Inside a robot joint, this ring spaces the output bearing's outer race 18.5 mm from the toothed ring of a strain wave gear and keeps the two concentric; each neighbour is 110 mm across and offers a recess 88 mm in diameter and 1.5 mm deep. A thin steel cup of 80.6 mm flexes and turns in grease inside it, and a link with a 111.5 mm bore turns round it. Twelve M5 screws, each tightened to about 9.6 kN, and four M4 screws pass through on a 100 mm circle, the bearing tilts with up to 330 N m, and 400 are needed a year.

Ring, spigots and bore are all concentric, so this is a lathe part: 6061-T6 tube, turned, then drilled in a jig.

The outside is 110 mm, flush with both neighbours, which leaves 0.75 mm to the link. The bore is 84 mm, 1.7 mm clear of the cup all round.

A spigot of 87.98 mm at each end centres in the 88 mm recess. Each is 1.3 mm long in a recess of 1.5, so the flat faces meet first and carry the clamp.

Twelve screws squeeze those faces with 115 kN over some 3,070 mm², or 38 MPa. Tilting adds at most 4 x 330 / (12 x 0.1) = 1,100 N to one screw, far below its 9.6 kN of preload, so the joint stays shut. The holes are 5.5 and 4.5 mm, plain clearance, since the spigots do the locating.

CAD program (FreeCAD, mm):

```python
"""Large gear case."""

import math
import FreeCAD as App
import Part
from FreeCAD import Vector

# strain wave gear
gear_d = 110
gear_pcd = 100
gear_m = 5
gear_n = 12
unit_m = 4  # the screws that hold a unit together
spline_w = 14
pilot_d = 88
cup_l = 38
# output bearing and link
out = 60  # output face
# motor
flange = 5

PILOT = 1.5  # depth of the recesses that take the gear case's spigots
GEAR_SLIP = 0.02  # taken off the diameter of a spigot that centres the gear
RELIEF = 0.2  # under a spigot's end, so that the flanges bear
UNIT_SCREWS = 4
CLEAR = {4: 4.5, 5: 5.5}

cam_seat = flange + 2  # where the teeth begin
teeth_top = cam_seat + spline_w
spline_seat = cam_seat + PILOT
spline_top = spline_seat + spline_w
cup_end = flange + cup_l
case_top = cup_end - 2  # where the output bearing seats
head_seat = out - 2.5 - gear_m


def spots(pcd, angles):
    return [(pcd / 2 * math.cos(math.radians(a)), pcd / 2 * math.sin(math.radians(a))) for a in angles]


def evenly(count, start=0):
    return [start + 360 * k / count for k in range(count)]


def from_profile(outside, inside):
    """A round piece from its outside and its inside, both listed with z rising."""
    points = [Vector(d / 2, 0, z) for d, z in outside + inside[::-1]]
    section = Part.Face(Part.makePolygon(points + points[:1]))
    return section.revolve(Vector(0, 0, 0), Vector(0, 0, 1), 360)


def drill_stack():
    """The holes that pass through a ring of the gear's stack."""
    gear_holes = spots(gear_pcd, evenly(gear_n, 180 / gear_n))
    unit_holes = spots(gear_pcd, evenly(UNIT_SCREWS))
    holes = [Part.makeCylinder(CLEAR[gear_m] / 2, head_seat, Vector(x, y, 0)) for x, y in gear_holes]
    holes += [Part.makeCylinder(CLEAR[unit_m] / 2, head_seat, Vector(x, y, 0)) for x, y in unit_holes]
    return holes


def gear_case_profile():
    spigot, bore = pilot_d - GEAR_SLIP, pilot_d - 4
    low, high = teeth_top + RELIEF, case_top + PILOT - RELIEF
    outside = [
        (spigot - 0.8, low),
        (spigot, low + 0.4),
        (spigot, spline_top),
        (gear_d, spline_top),
        (gear_d, case_top),
        (spigot, case_top),
        (spigot, high - 0.4),
        (spigot - 0.8, high),
    ]
    return outside, [(bore, low), (bore, high)]


def make_gear_case():
    case = from_profile(*gear_case_profile())
    return case.cut(drill_stack())


result = make_gear_case()
Part.show(result)
```
